This plate carries one wheel's gearmotor on the rocking rear axle of a mobile lab robot. Datum: the wheel's axis on the plate's outer face; x along the robot toward the rear, z up, mm.
- Gearmotor: body 104 diameter, passing through; flange 140 diameter and 8 thick on the outer face; six M8 x 16 screws on a 124 circle, the first on the x axis.
- Two 10 thick steel cross beams, z −78.5 to 75, butt against the inner face. Their outer sides lie at x −133 and 122.
- Chassis walls at x −138 and 127; a wall's edge above at z 82.
- The axle rocks about a line along x, 166 inboard at the wheel axis's height. Rocking must end at 1.2°, and the floor plate's top lies at z −82.
- Wheel load 1.3 kN, 81 outboard; torque 150 N m at peak.
- 20 a year, used indoors.

The screws leave 8 mm beyond the motor's flange, so a 10 mm plate takes them in its own threads, one diameter deep, and no nuts are needed behind. The load on them is small. Torque gives 150/(6·0.062) = 403 N across each, and the overhung wheel pulls the worst one with 2·105/(6·0.062) = 565 N.

The plate is 255 x 153.5 mm and covers the ends of both beams, which gives long welds and 5 mm of room to the chassis walls. Its lower edge does a second job. It lies 3.5 mm above the floor plate, and 166·sin 1.2° = 3.5 mm, so the edge itself is the stop.

The bore is 104.5 mm and leaves 5.7 mm of steel to the screw holes. S235, laser cut, suits the welding, and the threads are cut in a jig.

CAD program (FreeCAD, mm):

```python
"""Axle cheek, lying flat as it is cut. x runs toward the rear from the robot's middle and y up from the ground,
so the wheel's axis stands at (343, 125), and y here is the brief's z. Either face can be the outer one."""

import math

import FreeCAD as App
import Part
from FreeCAD import Vector

WHEEL_R = 125
WHEEL_X = 343
GEARMOTOR_D = 104
GEARMOTOR_PCD = 124
PLATE = 10  # chassis plates
FLOOR_Z = 35
FLOOR_T = 8
BAY_X = 195
CHASSIS_X = 480
AXLE_PLAY = 5
AXLE_LIFT = 3.5
AXLE_TOP = 200
AXLE_X, AXLE_LOW = (BAY_X + PLATE + AXLE_PLAY, CHASSIS_X - PLATE - AXLE_PLAY), FLOOR_Z + FLOOR_T + AXLE_LIFT


def panel(x0, x1, y0, y1, thickness):
    return Part.makeBox(x1 - x0, y1 - y0, thickness, Vector(x0, y0, 0))


def rod(d, z0, z1, x=0, y=0):
    return Part.makeCylinder(d / 2, z1 - z0, Vector(x, y, z0))


def circle_of(pcd, n, start=0):
    angles = [math.radians(start + 360 * k / n) for k in range(n)]
    return [(pcd / 2 * math.cos(a), pcd / 2 * math.sin(a)) for a in angles]


def flat(plate, thickness, holes=()):
    """A plate with through holes, given as (diameter, points)."""
    return plate.cut([rod(d, -1, thickness + 1, x, y) for d, points in holes for x, y in points])


def motor_wall(x0, x1, z0, z1):
    bolts = [(WHEEL_X + x, WHEEL_R + y) for x, y in circle_of(GEARMOTOR_PCD, 6)]
    return flat(panel(x0, x1, z0, z1, PLATE), PLATE, holes=[(GEARMOTOR_D + 0.5, [(WHEEL_X, WHEEL_R)]), (8, bolts)])


result = motor_wall(*AXLE_X, AXLE_LOW, AXLE_TOP)
Part.show(result)
```
